For lifting hollow castings, a gripper's two jaws spread inside a bore of 40 mm diameter or more, and this pad is what touches the metal. It is glued to a flat at the back of each aluminium jaw's tip, 13 mm wide and 13 mm long, and is pressed against the bore with up to 290 N. It must not mark machined surfaces, and has to grip dry or slightly oily metal from 0 to 50 °C. With two in each gripper, the yearly need is 8,000.

Soft silicone does not scratch and keeps its grip over this temperature range. The pad needs a curved face, so it is moulded and not cut from sheet.

It covers the full 13 mm width and 11 mm of the length, which puts an average of 290 / 143 = 2 MPa on it. The back is flat to match the jaw. Ordinary glues do not hold on silicone, so it is bonded with a silicone adhesive.

The face is an arc, 1.6 mm high at the edges and 2.8 mm at the middle, with a radius of about 18 mm. That is slightly tighter than the smallest bore's 20 mm, so contact always starts at the crown and never at an edge that could peel. In bores up to about 53 mm, 0.4 mm of squeeze brings the whole width into contact; in wider bores the edges stay clear and the middle carries the load.

CAD program (build123d, mm):

```python
"""Bore pad."""

from build123d import *

FINGER_T = 13
BORE_PAD = (11, 1.6, 2.8)


def bore_pad_section():
    _, edge, crown = BORE_PAD
    with BuildSketch() as profile:
        with BuildLine():
            Polyline((-FINGER_T / 2, edge), (-FINGER_T / 2, 0), (FINGER_T / 2, 0), (FINGER_T / 2, edge))
            ThreePointArc((FINGER_T / 2, edge), (0, crown), (-FINGER_T / 2, edge))
        make_face()
    return profile.sketch


with BuildPart() as pad:
    extrude(Plane.XZ * bore_pad_section(), BORE_PAD[0] / 2, both=True)

result = pad.part
```
